Behind each face of a two-faced arm pad, a flat member takes the load from the pad's board into the welded slider. Measured from the axis of the 76.2 mm crest tube, its inner side lies 35 mm out, square to the face. There it meets the edges of two 4 mm gussets, 175 mm either side of centre, which run from 30 to 155 mm down the face; on the upright face it also meets the slider's 50 mm wide tube. The pad's M8 nuts form a rectangle 240 mm wide and 70 mm high, centred 100 mm down, and their position varies a little. The pad is 508 mm wide and reaches 240 mm down. It takes 1,780 N vertically, on a face sloping 49° to the floor. Two per bench make 1,000 a year.

On the slope, 1,780 × cos 49° = 1,170 N presses square to the face, and the plate carries it sideways to the gussets. The bolts stand 55 mm inside them, so each half sees 585 × 55 = 32 N·m. Across the bolt holes, 4 mm mild steel has a modulus of 328 mm³, which gives 98 MPa. A load on the pad's lower edge pries about the gussets' lower ends. The upper bolts then pull 1,170 × 85 / (2 × 90) = 552 N each, and 552 × 55 / 164 mm³ gives 185 MPa in the plate's upper half, still under 235.

The plate is 374 mm wide, 8 mm past each gusset for the weld. It runs from 15 to 160 mm down the face, and its upper edge just touches the crest tube.

The bolt holes are 11 mm for M8, so the bolts find the nuts in the plywood without reaming. Laser cutting suits a flat plate with four holes and rounded corners. It is powder coated with the slider.

The model, in CadQuery:

```python
"""Carrier plate. Its inner side lies on z = 0, 35 mm out from the crest tube's axis; Z points out to the pad, and drops down the face run along -Y from that axis."""

import cadquery as cq

M10_CLEAR = 11
CARRIER_W, CARRIER_T, CARRIER_TOP, CARRIER_DROP = 374, 4, 15, 160
PAD_BOLTS, PAD_BOLT_DROP = (240, 70), 100


def grid(pitches, y=0):
    """Four places on a rectangle."""
    return [(s * pitches[0] / 2, y + t * pitches[1] / 2) for s in (-1, 1) for t in (-1, 1)]


BOLT_PLACES = grid(PAD_BOLTS, -PAD_BOLT_DROP)

plate = (
    cq.Workplane("XY")
    .center(0, -(CARRIER_TOP + CARRIER_DROP) / 2)
    .rect(CARRIER_W, CARRIER_DROP - CARRIER_TOP)
    .extrude(CARRIER_T)
    .edges("|Z")
    .fillet(5)
)

result = plate.cut(
    cq.Workplane("XY").pushPoints(BOLT_PLACES).circle(M10_CLEAR / 2).extrude(CARRIER_T)
)
```
